In a camera gimbal, a bent aluminium arm 1 mm thick and 11.6 mm wide stands upright behind the roll motor. Its outer face carries screw heads 1.3 mm high and a bundle of leads up to 1.1 mm thick, which run from the roll axis to a hole 13.7 mm above it. They need covering from 5.8 mm below the axis to the arm's top, 19.7 mm above it. The arm has two 2.7 mm holes, 11.3 mm above the axis and 3.4 mm to either side. In front of it, 7.5 to 8.5 mm from its inner face, the flat back of the roll yoke turns, 27.2 mm wide and 11.6 mm high. The roll needs a hard stop at 37 degrees each way, against a motor torque of 5 N mm. The cover must peel off for repair; 60,000 a year.

The two holes look out 5.5 mm above the level yoke's upper edge, which rises on one side as the yoke rolls, so the cover can bring the roll stops with it. Two pegs pass through the arm and reach 8.5 mm beyond its inner face, level with the yoke's far side. At 37 degrees the yoke's edge meets a 2.4 mm peg. The contact force has a lever of about 9.5 mm about the axis, so it is 5 / 9.5 = 0.5 N. Bending in the peg stays near 3 MPa.

The rest is a cup in PC-ABS with 1 mm walls, 5 mm deep from the arm's inner face, so it also hides the sheet's edges. Inside, 3 mm remains over the metal for screw heads and leads. The pegs' 3.4 mm bosses rest on the sheet and set the height.

The walls have 2 degrees of draft and the pegs taper, so it leaves a straight tool. The pegs locate it, and a soft glue that peels holds it.

The model, in build123d:

```python
"""Yaw arm cap. x points up the arm from the roll axis; z points outward, and z = 0 is the arm's inner face."""

import math
from build123d import *

WALL, DRAFT = 1.2, 0.8
DECK_Z = 45
DECK_TOP = DECK_Z + WALL
CAMERA_AT = (-76.5, 0, 23)
SHEET = 1
EAR_R = 5.8
YOKE_X = 13.5
ARM_CAP_WALL, ARM_CAP_DEPTH = 1, 5
GIMBAL_MOTOR_H = 7.5
YAW_PEGS = (11.3, 3.4)
UPRIGHT_X = YOKE_X + SHEET + GIMBAL_MOTOR_H
DAMPER_H = 4
PLATE_Z = DECK_TOP + DAMPER_H
YAW_ARM_TOP = PLATE_Z - GIMBAL_MOTOR_H - CAMERA_AT[2]
ROLL_POST_D = 2.4


def slope(height, draft=DRAFT):
    return abs(height) * math.tan(math.radians(draft))


def both_sides(places):
    return [(p[0], side * p[1], *p[2:]) for p in places for side in (-1, 1)]


def outline(corners, grow=0, z=0):
    """A closed wire through corners (x, y, radius), moved outward by grow."""
    if sum(a[0] * b[1] - b[0] * a[1] for a, b in zip(corners, corners[1:] + corners[:1])) < 0:
        corners = corners[::-1]
    points, bends = [Vector(c[0], c[1], z) for c in corners], []
    for k, point in enumerate(points):
        come, go = (point - points[k - 1]).normalized(), (points[(k + 1) % len(points)] - point).normalized()
        turn = math.atan2(come.cross(go).Z, come.dot(go))
        out = (come + go).normalized().cross(Vector(0, 0, 1))
        tip = point + out * (grow / math.cos(turn / 2))
        r = math.copysign(max(corners[k][2] + grow * math.copysign(1, turn), 0.2), turn) if corners[k][2] else 0
        run = r * math.tan(turn / 2)
        bends.append((tip - come * run, tip - out * (r / math.cos(turn / 2) - r), tip + go * run))
    edges = []
    for bend, following in zip(bends, bends[1:] + bends[:1]):
        if (bend[0] - bend[2]).length > 1e-6:
            edges.append(Edge.make_three_point_arc(*bend))
        edges.append(Edge.make_line(bend[2], following[0]))
    return Wire(edges)


def drafted(corners, z0, z1, grow=0, draft=DRAFT, on=Plane.XY):
    """A prism that has its size at z0 and narrows toward z1."""
    return on * Solid.make_loft([outline(corners, grow, z0), outline(corners, grow - slope(z1 - z0, draft), z1)], ruled=True)


def peg(d, z0, z1, at=(0, 0), draft=DRAFT, on=Plane.XY):
    """A round boss or core pin that has its size at z0 and narrows toward z1."""
    foot = Plane((at[0], at[1], z0), z_dir=(0, 0, z1 - z0))
    if not draft:
        return on * Solid.make_cylinder(d / 2, abs(z1 - z0), foot)
    return on * Solid.make_cone(d / 2, d / 2 - slope(z1 - z0, draft), abs(z1 - z0), foot)


CUT = Mode.SUBTRACT


def cap_plan(length):
    r = EAR_R + 0.1
    return [(-r, -r, r - 0.05), (length, -r, 0.6), (length, r, 0.6), (-r, r, r - 0.05)]


def cap_cup(length, rim, inset=0, past=0):
    """A cap's outside, stepped if it has a rim; with an inset, what lies that far under it."""
    step, height = rim
    with BuildPart() as cup:
        add(drafted(cap_plan(length), -past, ARM_CAP_DEPTH - inset, ARM_CAP_WALL + 0.1 - inset - step, 2))
        if not inset:
            fillet(cup.edges().group_by(Axis.Z)[-1], 0.6)
        if step:
            add(drafted(cap_plan(length), -past, height - inset, ARM_CAP_WALL + 0.1 - inset, 2))
    return cup.part


YAW_CAP_L = YAW_ARM_TOP + 0.1
NO_RIM = (0, 0)
length = YAW_CAP_L
rim = NO_RIM
pegs = YAW_PEGS
peg_d = ROLL_POST_D
reach = YOKE_X - UPRIGHT_X

with BuildPart() as cap:
    add(cap_cup(length, rim))
    add(cap_cup(length, rim, ARM_CAP_WALL, 0.1), mode=CUT)
    add([peg(peg_d + 1, ARM_CAP_DEPTH - 0.5, SHEET, at) for at in both_sides([pegs])])
    add([peg(peg_d, reach, SHEET + 0.1, at, -0.55) for at in both_sides([pegs])])

result = cap.part
```
